Needed: the upper end of a router's vertical axis, 400 a year. It joins carriage, screw, shafts and motor.

Datum: the screw's axis on the plate's underside; x to the rear, y left, z up.

- Carriage top at z 0, x 39 to 79, y ±47; M4 threads at x 43.5 and 74.5, y ±36; 4 mm dowels stand up at (43.5, -16) and (74.5, 16).
- Two bearings, 26 x 8, back to back, outer faces 18 apart, each 3 proud.
- Motor mount above: M5 screws on a 47.14 square.
- Two 13 mm shafts hang at y ±30, M5 threads in their tops, ends at z 4.
- Cable bracket: M4 screws at x 7 and 19, y 38.5.
- Home switch: M2 screws 9.5 apart about y 36; its lever works 8.4 below them, at z 0, x -34 to -30.
- A fixed cover lies at z 14 from x 47 rearward, and a wall at x 88.
- Stall thrust: 2,690 N.

Bearing seats, shaft pilots and dowel holes decide whether the axis runs true, so all but the upper seat are cut from one zero on the underside, and the 20 mm passage between the seats with them. The upper seat opens upward: it is bored with the plate turned over and centred on that passage by dial gauge. The plate is 6061-T6, milled and anodised.

A stack of 18 less 3 proud at each end makes the plate 12 thick, which also passes under the cover at 14. Two seats of 5 leave a web of only 2 mm. In shear it sees 2,690 / (π x 26 x 2) = 16 MPa, so it holds.

The nearest fixing screws are 43.5 mm behind the ball screw. At stall, through their counterbores and a dowel hole, 2,690 x 43.5 / (74 x 12² / 6) = 66 MPa.

Each shaft enters a pilot 4 deep and is pulled up by an M5 screw in a counterbore, with 2.5 mm left under the head. The front edge is at x -29. The switch is screwed to that edge, 8.4 above the underside, which puts its lever where the rising slide meets it.

The part in CadQuery (millimetres):

```python
"""Z top plate."""

import math
import cadquery as cq

BOTH = (-1, 1)
PITCH = {2: 0.4, 3: 0.5, 4: 0.7, 5: 0.8, 6: 1, 8: 1.25}
CLEARANCE = {3: 3.4, 4: 4.5, 5: 5.5, 6: 6.6, 8: 9}
COUNTERBORE = {4: 8, 5: 10, 6: 11}
DRILL_POINT = 140
LEAD_IN = 0.5  # chamfer at the mouth of every seat


def point_length(d):
    return d / 2 / math.tan(math.radians(DRILL_POINT / 2))


MOTOR_PITCH = 47.14
B7000_OUTSIDE, B7000_WIDTH = 26, 8
PRESS = 0.02
SLIP = 0.02
BEARING_PROUD, BEARING_SHOULDER = 3, 3  # two angular contact bearings, back to back on a web, locate each screw; the outer one centres the motor mount
LM13_SHAFT = 13
DOWEL_D = 4
SWITCH_PITCH = 9.5
SWITCH_M = 2
SWITCH_DEPTH = 6.5
SWITCH_PRESSED = 8.4

UPRIGHT_T = 15
UPRIGHT_Y = 248
EDGE_Y = UPRIGHT_Y + UPRIGHT_T / 2
CARRIAGE_W = 94
CHAIN_PITCH = 31
X_CHAIN_LOWER, X_CHAIN_UPPER = 15, 8
X_CHAIN_RUN = (X_CHAIN_LOWER - X_CHAIN_UPPER) * CHAIN_PITCH
CARRIAGE_BOLTS = [(a * 15.5, b * 36) for a in BOTH for b in BOTH]
CARRIAGE_PINS = [(s * 15.5, s * 16) for s in BOTH]
Z_AHEAD, Z_SHAFT_Y, Z_PILOT = 59, 30, 4
TOP_T = 12
TOP_FRONT = 29
Z_PLATE_REAR = 82
Z_SWITCH_AT = (-TOP_FRONT, 36, SWITCH_PRESSED)  # on the top plate's front edge; the slide plate presses it
X_BRACKET_SCREWS = (7, 19)
X_BRACKET_Y = EDGE_Y - X_CHAIN_RUN
SHAFTS = [(0, s * Z_SHAFT_Y) for s in BOTH]
SEAT_D, SEAT_DEPTH = B7000_OUTSIDE - PRESS, B7000_WIDTH - BEARING_PROUD

# plate with the bearing seats either side of its web, and the shaft pilots
plate = (
    cq.Workplane("XY")
    .box(TOP_FRONT + Z_PLATE_REAR, CARRIAGE_W, TOP_T, centered=(False, True, False))
    .translate((-TOP_FRONT, 0, 0))
    .faces(">Z").workplane(origin=(0, 0, 0))
    .hole(B7000_OUTSIDE - 2 * BEARING_SHOULDER)
    .faces(">Z").workplane(origin=(0, 0, 0))
    .hole(SEAT_D, SEAT_DEPTH)
    .faces("<Z").workplane(origin=(0, 0, 0))
    .hole(SEAT_D, SEAT_DEPTH)
    .faces("<Z").workplane(origin=(0, 0, 0))
    .pushPoints(SHAFTS)
    .hole(LM13_SHAFT + SLIP, Z_PILOT)
    .faces("<Z or >Z").edges("%CIRCLE")
    .chamfer(LEAD_IN)
)

# shaft bolts, carriage bolts and dowels, motor and bracket taps
plate = (
    plate.faces(">Z").workplane(origin=(0, 0, 0))
    .pushPoints(SHAFTS)
    .cboreHole(CLEARANCE[5], COUNTERBORE[5], 5 + 0.5)
    .pushPoints([(Z_AHEAD + x, y) for x, y in CARRIAGE_BOLTS])
    .cboreHole(CLEARANCE[4], COUNTERBORE[4], 4 + 0.5)
    .pushPoints([(Z_AHEAD + x, y) for x, y in CARRIAGE_PINS])
    .hole(DOWEL_D + SLIP)
    .rarray(MOTOR_PITCH, MOTOR_PITCH, 2, 2)
    .hole(5)
    .pushPoints([(x, X_BRACKET_Y) for x in X_BRACKET_SCREWS])
    .hole(4)
)

# the home switch's blind taps, each with its drilling beneath the thread
drill_d = round(SWITCH_M - PITCH[SWITCH_M] + 0.01, 1)
drill_depth = SWITCH_DEPTH + 3 * PITCH[SWITCH_M]
switch_tap = (
    cq.Workplane("XY")
    .polyline([
        (0, 0),
        (0, SWITCH_M / 2),
        (SWITCH_DEPTH, SWITCH_M / 2),
        (SWITCH_DEPTH, drill_d / 2),
        (drill_depth, drill_d / 2),
        (drill_depth + point_length(drill_d), 0),
    ])
    .close()
    .revolve(360, (0, 0, 0), (1, 0, 0))
    .translate(Z_SWITCH_AT)
)
for s in BOTH:
    plate = plate.cut(switch_tap.translate((0, s * SWITCH_PITCH / 2, 0)))

result = plate
```
